Design the piece that joins a drone's satellite antenna to the top of its mast. The antenna is a 60 g disc, 59 mm across, with a flat underside and no threads; its 1.6 mm lead comes out of that face 13 mm from the centre. The mast is a 5 mm tube that ends 3 mm below the antenna, and the disc must sit square to it. Expect 2 g on landing and constant salt damp. The run is 40 a year.

With no threads on either neighbour, both joints are bonded, and the piece becomes a flange on a sleeve. It is turned from 6061-T6, and flange and bore are cut in one clamping, which makes the disc square to the mast. Black anodising protects it from salt.

The flange is 22 mm across and 1.5 mm thick. It gives about 360 mm² of bond under the antenna, and its 11 mm radius stays clear of the lead at 13 mm. The sleeve is 9 mm across and 13 mm long in all, bored 5.05 mm to leave a thin film of adhesive. The tube enters 10 mm, for 157 mm² of bond. At 2 g the antenna weighs only 1.2 N, so both joints have ample area. The sleeve's lower edge is chamfered.

The model, in CadQuery:

```python
"""Antenna seat."""

import cadquery as cq

MAST_D = 5
SEAT_L = 13

hole = (MAST_D + 0.05) / 2

# A half section (radius, z) revolved about z.
result = (
    cq.Workplane("XZ")
    .polyline(
        [
            (hole, 0),
            (4, 0),
            (4.5, 0.5),
            (4.5, SEAT_L - 1.5),
            (11, SEAT_L - 1.5),
            (11, SEAT_L),
            (hole, SEAT_L),
        ]
    )
    .close()
    .revolve(360, (0, 0, 0), (0, 1, 0))
)
```
